- Shell of a robot joint. It slides over a finished drive and carries the next link on a side port.
- Datum: where joint axis and port axis cross; z runs toward the cap.
- Drive: reducer Ø110; motor case with a Ø109.94 flange whose back lies at z −20, and a Ø92 body up to z 14. The reducer's race has M4 threads on Ø102 every 30°, save toward the port, from z −32 down. A Ø3 dowel stands 3.5 mm out of the flange's back, on Ø102 at 45° from the port, counterclockwise seen from the cap.
- Seal 113.5 outside × 3 at the mouth; the next link's face lies at z −71.
- A round circuit board, Ø93, at z 41.
- Cap: Ø116 at z 61.85, four M3 screws on Ø104.
- Port at 64: Ø32 pilot, Ø4 dowel at radius 31, sixteen M4 screws crossing on Ø90, leaning out 40°. A plug 20 mm wide passes.
- 157 N m twist and 410 N m tilt at seam or port. The seam must open with the joint seized.
- IP54. 1,800 a year.

Barrel and side port make a tee with rooms at both ends. At 1,800 a year it is gravity die cast in A356 round a sand core, then machined and painted.

A ledge from z −20 to z 15 divides the barrel. Eleven long M4 screws pass it from the cap's side into the reducer's race, so the seam opens at any joint angle. Their friction holds 11 × 3.9 kN × 0.15 × 51 mm = 328 N m, twice the twist. Tilt adds 4 × 410 / (11 × 0.102 m) = 1.5 kN to a screw, under its preload of 3.9 kN.

Only 3 mm of bore, just below the ledge, fits the motor case's flange. The rest is relieved to Ø110.6, so the shell slides on without jamming. The barrel is Ø116 with a 3 mm wall round the board. Behind the mouth seal only 1.25 mm is left, and 0.75 mm at the two zero marks, over a 3 mm length that carries just the seal.

A 21 mm wide slot leads the plug from the port to the board. Four ribs take the cap's screws. The blend between barrel and port is tight in the crotch and wide on the flanks.

The part in FreeCAD (millimetres):

```python
"""Large housing."""

import math
import FreeCAD as App
import Part
from FreeCAD import Vector

SEAM_GAP = 0.5
LEAD_IN = 0.5
PILOT_DEPTH = 3
REAM_STOCK = 0.2
REAM_RUN_OUT = 0.6
PITCH = {2: 0.4, 2.5: 0.45, 3: 0.5, 4: 0.7, 5: 0.8, 6: 1, 8: 1.25, 9: 0.75, 12: 0.75, 14: 1, 16: 1}  # fine from M9 on
CLEAR = {2: 2.4, 2.5: 2.9, 3: 3.4, 4: 4.5, 5: 5.5, 6: 6.6, 8: 9}
COUNTERBORE = {2: 4.2, 3: 6.2, 4: 7.8, 5: 9.5, 6: 11, 8: 14}
CAP_RIM = 1.5
RING_T = 2
GASKET_SET = 0.65
CROTCH = 3
FLOOR_STOCK = 1
CORNERS, ZERO_MARK = (45, 135, 225, 315), (2, 4)
PORT_SLANT = 40
PORT_DIVISIONS = 8
HOUSING_RELIEF = 0.6
CASE_PLAY = 1
CASE_PIN_ANGLE = 45


class Large:
    """One size of joint. Its frame: z along the axis toward the cap, x toward the side port, zero where they cross."""

    d, cap, port, seam, flank, cap_pcd, cap_m = 116, 66, 64, 71, 26, 104, 3
    wall, rib_r, floor_z, slot, case_d, case_t, case_pin = 3, 4.5, 14, (21, 19), 92, 6, (3, 12)
    flange_t, pilot_d, port_pcd, port_n, port_m, port_l, port_grip, dowel = 8, 32, 90, 16, 4, 14, 7, (4, 8, 31)
    gap_seal = (110, 113.5, 3)
    gear_d, gear_l = 110, 34
    gear_pcd, race_angles, gear_m = 102, range(0, 360, 30), 4
    plate_t = 3

    r, room_r = d / 2, d / 2 - wall
    mouth_z, top_z = SEAM_GAP - seam, cap - RING_T - CAP_RIM - GASKET_SET
    gear_angles = [a for a in race_angles if a]  # at 0 the port's wires pass, and a case screw takes the seam screw's place
    spline_z = flange_t - seam
    hat_z = spline_z + gear_l
    seat_z = hat_z + plate_t
    step_z = seat_z + case_t
    gap_seal_z = mouth_z + 0.3
    port_face = App.Placement(Vector(port, 0, 0), App.Rotation(Vector(0, 0, 1), Vector(0, -1, 0), Vector(1, 0, 0)))


def polar(r, angle):
    return r * math.cos(math.radians(angle)), r * math.sin(math.radians(angle))


def bolt_circle(pcd, angles):
    """Spots on a circle, at the given angles."""
    return [polar(pcd / 2, a) for a in angles]


def above(z):
    return App.Placement(Vector(0, 0, z), App.Rotation())


def below(z):
    """A face that looks down; its y runs against the piece's."""
    return App.Placement(Vector(0, 0, z), App.Rotation(Vector(1, 0, 0), 180))


def chamfered(corners):
    """The points of a closed outline; a third number at a corner is its chamfer."""
    points = []
    for k, corner in enumerate(corners):
        if len(corner) == 2:
            points.append(tuple(corner))
            continue
        for other in (corners[k - 1], corners[(k + 1) % len(corners)]):
            share = corner[2] / math.dist(corner[:2], other[:2])
            points.append(tuple(a + (b - a) * share for a, b in zip(corner[:2], other[:2])))
    return points


def revolved(corners):
    """Half a section (r, z) in the XZ plane, revolved about z."""
    points = [Vector(r, 0, z) for r, z in chamfered(corners)]
    return Part.Face(Part.makePolygon(points + points[:1])).revolve(Vector(0, 0, 0), Vector(0, 0, 1), 360)


def slot_face(start, end, r):
    """A slot along x, from one centre to the other."""
    return Part.Face(Part.Wire([
        Part.LineSegment(Vector(start, -r, 0), Vector(end, -r, 0)).toShape(),
        Part.Arc(Vector(end, -r, 0), Vector(end + r, 0, 0), Vector(end, r, 0)).toShape(),
        Part.LineSegment(Vector(end, r, 0), Vector(start, r, 0)).toShape(),
        Part.Arc(Vector(start, r, 0), Vector(start - r, 0, 0), Vector(start, -r, 0)).toShape()]))


def holes(face, spots, d, depth, kind="through"):
    """Cutters for like holes that start from one face. kind: through, flat, reamed or tapped."""
    r = d / 2
    wall = [(r, 0), (r, -depth), (0, -depth)]
    if kind == "tapped":  # the core hole runs two pitches past the thread
        core, floor = r - PITCH[d] / 2, -depth - 2 * PITCH[d]
        wall[2:] = [(core, -depth), (core, floor), (0, floor)]
    if kind == "reamed":
        core, floor = r - REAM_STOCK / 2, -depth - REAM_RUN_OUT
        wall[2:] = [(core, -depth), (core, floor), (0, floor)]
    cutter = revolved([(0, 0), *wall])
    return [cutter.transformed((face * App.Placement(Vector(x, y, 0), App.Rotation())).toMatrix()) for x, y in spots]


def port_dowel(j, face):
    pin, length, r = j.dowel
    return holes(face, [(-r, 0)], pin, length / 2, "reamed")


def port_axes(j, face):
    """The port screws' axes, each from where it crosses the face that they clamp. In a large joint they stand in parallel pairs."""
    count = j.port_n // PORT_DIVISIONS
    spots = bolt_circle(j.port_pcd, [(k - (count - 1) / 2) * 360 / j.port_n for k in range(count)])
    slant = App.Rotation(Vector(0, 1, 0), PORT_SLANT)
    axes = []
    for k in range(PORT_DIVISIONS):
        turn = App.Placement(Vector(0, 0, 0), App.Rotation(Vector(0, 0, 1), (k + 0.5) * 360 / PORT_DIVISIONS))
        axes += [face * turn * App.Placement(Vector(x, y, 0), slant) for x, y in spots]
    return axes


def port_threads(j, face):
    """What any piece offers to a joint's output flange, beside pilot bore and dowel hole."""
    start, end = j.port_m / 2, j.port_grip - j.port_l - 1.6 * PITCH[j.port_m]
    return [cutter for axis in port_axes(j, face) for cutter in holes(axis * above(start), [(0, 0)], j.port_m, start - end, "tapped")]


def zero_marks(face, d, angles):
    """Half-round nicks in a rim, by which a joint is set to zero."""
    return holes(face, bolt_circle(d, angles), *ZERO_MARK, "flat")


def pilot_bore(j):
    r = j.pilot_d / 2
    return revolved([(0, 0), (r + LEAD_IN, 0), (r, -LEAD_IN), (r, -PILOT_DEPTH), (0, -PILOT_DEPTH)])


def tee_skin(j):
    """Barrel and side port of one diameter, blended tightly in the crotch and widely on the flanks."""
    r, flank, slope = j.r, j.flank, (j.r + CROTCH - j.flank) / j.r
    far = flank + 2 * r * slope

    def prism(*corners):
        points = [Vector(x, -2 * r, z) for x, z in corners]
        return Part.Face(Part.makePolygon(points + points[:1])).extrude(Vector(0, 4 * r, 0))

    barrel = Part.makeCylinder(r, j.top_z - j.mouth_z, Vector(0, 0, j.mouth_z))
    barrel = barrel.cut(prism((0, flank), (0, -flank), (2 * r, -far), (2 * r, far)))
    neck = Part.makeCylinder(r, j.port, Vector(0, 0, 0), Vector(1, 0, 0))
    neck = neck.common(prism((flank, 0), (far, -2 * r), (far, 2 * r)))
    faces = [f for f in barrel.Faces if isinstance(f.Surface, Part.Cylinder) or abs(f.normalAt(0, 0).z) > 0.999]
    faces += [f for f in neck.Faces if isinstance(f.Surface, Part.Cylinder) or abs(f.normalAt(0, 0).x) > 0.999]
    arc = [1, math.sqrt(0.5), 1]  # weights of a quarter circle
    for y in (r, -r):
        for up in (1, -1):
            net = [[(x, v, up * (x + w)), (x, v, up * x), (x + w, v, up * x)] for x, v, w in ((r, 0, CROTCH), (r, y, CROTCH), (0, y, flank))]
            blend = Part.BezierSurface()
            blend.increase(2, 2)
            for m in range(3):
                for n in range(3):
                    blend.setPole(m + 1, n + 1, Vector(*net[m][n]), arc[m] * arc[n])
            faces.append(blend.toShape())
        sides = []
        for z in (flank, -flank):
            side = Part.BezierCurve()
            side.setPoles([Vector(0, y, z), Vector(0, y, 0), Vector(flank, y, 0)])
            side.setWeight(2, arc[1])
            sides.append(side.toShape())
        sides.append(Part.LineSegment(Vector(0, y, flank), Vector(0, y, -flank)).toShape())
        faces.append(Part.Face(Part.Wire(sides)))
    skin = Part.makeCompound(faces)
    skin.sewShape()
    return Part.makeSolid(skin.Shells[0])


def room(j):
    """The room under the cap, with four ribs for the cap's screws."""
    rib = slot_face(j.cap_pcd / 2, j.cap_pcd / 2 + 10, j.rib_r).extrude(Vector(0, 0, j.cap))
    ribs = [rib.rotated(Vector(0, 0, 0), Vector(0, 0, 1), a) for a in (0, 90, 180, 270)]
    space = Part.makeCylinder(j.room_r, j.cap).cut(ribs)
    corners = [e for e in space.Edges
               if e.BoundBox.ZLength > 1 and math.hypot(e.CenterOfMass.x, e.CenterOfMass.y) > j.room_r - 0.01]
    space = space.makeFillet(1, corners)
    place = App.Placement(Vector(0, 0, j.floor_z + FLOOR_STOCK), App.Rotation(Vector(0, 0, 1), CORNERS[0]))
    return space.transformed(place.toMatrix())


def housing_bore(j):
    """From the mouth inward: the gap seal's seat, a relief past the reducer, the short seat of the motor case's flange, its step, and room for the case."""
    gear, relief, case = j.gear_d / 2, (j.gear_d + HOUSING_RELIEF) / 2, (j.case_d + CASE_PLAY) / 2
    seal, seal_top, seat = j.gap_seal[1] / 2, j.gap_seal_z + j.gap_seal[2], j.step_z - PILOT_DEPTH
    return [(seal + 0.3, j.mouth_z), (seal, j.gap_seal_z), (seal, seal_top), (relief, seal_top, LEAD_IN), (relief, seat - 1), (gear, seat), (gear, j.step_z),
            (case, j.step_z, LEAD_IN), (case, j.floor_z + 2)]


def cable_slot(j):
    """From the port's face: the wires' way from its middle to the room under the cap. Their plug passes it while the housing is empty."""
    length = j.floor_z + 9
    return slot_face(0, length, j.slot[0] / 2).extrude(Vector(0, 0, -j.slot[1]))


def housing_holes(j):
    gear_spots = bolt_circle(j.gear_pcd, j.gear_angles)
    return {
        "cap screws": holes(above(j.top_z), bolt_circle(j.cap_pcd, CORNERS), j.cap_m, 6.5, "tapped"),
        "screw seats": holes(above(j.floor_z + FLOOR_STOCK), gear_spots, COUNTERBORE[j.gear_m], FLOOR_STOCK, "flat"),
        "seam screws": holes(above(j.floor_z), gear_spots, CLEAR[j.gear_m], j.floor_z - j.step_z),
        "case dowel": holes(below(j.step_z), bolt_circle(j.gear_pcd, [-CASE_PIN_ANGLE]), j.case_pin[0] + 0.1, 4.5, "flat"),
        "mouth marks": zero_marks(below(j.mouth_z), j.d + 1, (180, 270)),
        "port dowel": port_dowel(j, j.port_face),
        "zero marks": zero_marks(j.port_face, j.d, (-90, 0, 90))}


j = Large

part = tee_skin(j)
part = part.cut(revolved([(0, j.mouth_z), *housing_bore(j), (0, j.floor_z + 2)]))
part = part.cut(room(j))
part = part.cut(pilot_bore(j).transformed(j.port_face.toMatrix()))
part = part.cut(cable_slot(j).transformed(j.port_face.toMatrix()))
for cutters in [*housing_holes(j).values(), port_threads(j, j.port_face)]:
    part = part.cut(cutters)

result = part.removeSplitter()
Part.show(result)
```
